Carries a belt pulley on a motor's thinner, shorter shaft end. Distances run outward from the shaft's shoulder.
- Shaft end: 19 k6, 40 mm long; key 6 mm wide, 28 mm long, 2.5 mm proud, middle at 17 mm; M6 thread in its end, 16 mm deep.
- Pulley: bore 30 H7, from 17 to 54.5 mm; key 8 × 7 × 22 mm, middle at 36 mm. Its M5 set screw presses at 49 mm, on the side opposite that key.
- Load: 35 N m, and 1,300 N of belt pull at 30.5 mm, turning at up to 3,500 rpm.
- Room up to 69 mm.
- Open to damp and dust.
- The pulley is changed in a workshop.
- 3,000 a year.

Only 5.5 mm of wall lies between shaft and pulley, and two keys must share it. The shaft's keyway reaches 12.3 mm from the axis and the pulley key's seat comes in to 11 mm, so on one side they would meet. I put them opposite each other. Under the pulley's key 1.5 mm of wall remains, the thinnest place.

At 35 N m the shaft's key presses with 3,680 N on 22 × 2.5 mm, or 67 MPa, which C45 carries.

The bore is 41 mm deep, 1 mm more than the shaft end. An M6 screw through the 6 mm web can so pull the sleeve hard against the shoulder. Its head sinks into a 12 mm mouth. The length of 58 mm carries the whole pulley.

I turn bore and outside in one chucking, so the pulley runs true. The keyway is slotted in a blind bore, so a 7 mm cross hole gives the tool its run-out. A phosphate coat, oiled, holds off rust; dry, it would not.

The part in CadQuery (millimetres):

```python
"""Pulley sleeve."""

import cadquery as cq

LEAD_IN = 0.5
SLIP = 0.04                      # play of the pulley on the sleeve, taken off the sleeve's outside
CLEARANCE = {2.5: 2.7, 3: 3.4, 4: 4.5, 6: 6.6}
END_D, END_LENGTH, SHOULDER_AT = 19, 40, 6
CENTRE_THREAD = 6
END_KEY = (6, 6, 28, 3.5, 2.8)
HUB_KEY = (8, 7, 22, 4, 3.3)
PULLEY_KEY_AT = 42
SLEEVE_D, SLEEVE_LENGTH, SLEEVE_WEB, SLEEVE_MOUTH_D, RUN_OUT_D = 30, 58, 6, 12, 7
SLEEVE_DEPTH = END_LENGTH + 1
SLEEVE_KEYWAY = 35


def half_section(corners):
    """The (radius, z) section of a round piece."""
    return cq.Workplane("XZ").polyline(corners).close()


def keyseat(key, diameter, at):
    """A key's seat on the -x side of a shaft."""
    width, _, length, depth, _ = key
    return (
        cq.Workplane("YZ", origin=(depth - diameter / 2, 0, at))
        .slot2D(length, width, 90)
        .extrude(-diameter)
    )


def keyway(key, diameter, length):
    """A hub's keyway."""
    return cq.Workplane("XY").box(diameter / 2 + key[4], key[0], length, centered=(False, True, False))


SLEEVE_OUTSIDE = [((SLEEVE_D - SLIP) / 2 - LEAD_IN, 0), ((SLEEVE_D - SLIP) / 2, LEAD_IN), ((SLEEVE_D - SLIP) / 2, SLEEVE_LENGTH - LEAD_IN), ((SLEEVE_D - SLIP) / 2 - LEAD_IN, SLEEVE_LENGTH)]
SLEEVE_BORE = [(END_D / 2 + LEAD_IN, 0), (END_D / 2, LEAD_IN), (END_D / 2, SLEEVE_DEPTH)]
SLEEVE_SEAT = SLEEVE_DEPTH + SLEEVE_WEB
SLEEVE_MOUTH = [(SLEEVE_MOUTH_D / 2 + 1, SLEEVE_LENGTH), (SLEEVE_MOUTH_D / 2, SLEEVE_LENGTH - 1), (SLEEVE_MOUTH_D / 2, SLEEVE_SEAT)]

screw = CLEARANCE[CENTRE_THREAD] / 2
# run-out of the keyway
run_out = cq.Workplane("YZ", origin=(0, 0, SLEEVE_KEYWAY)).circle(RUN_OUT_D / 2).extrude(SLEEVE_D)

result = (
    half_section([*SLEEVE_OUTSIDE, *SLEEVE_MOUTH, (screw, SLEEVE_SEAT), (screw, SLEEVE_DEPTH), *reversed(SLEEVE_BORE)])
    .revolve(360, (0, 0, 0), (0, 1, 0))
    .cut(keyway(END_KEY, END_D, SLEEVE_KEYWAY))
    .cut(run_out)
    .cut(keyseat(HUB_KEY, SLEEVE_D, PULLEY_KEY_AT - SHOULDER_AT))
)
```
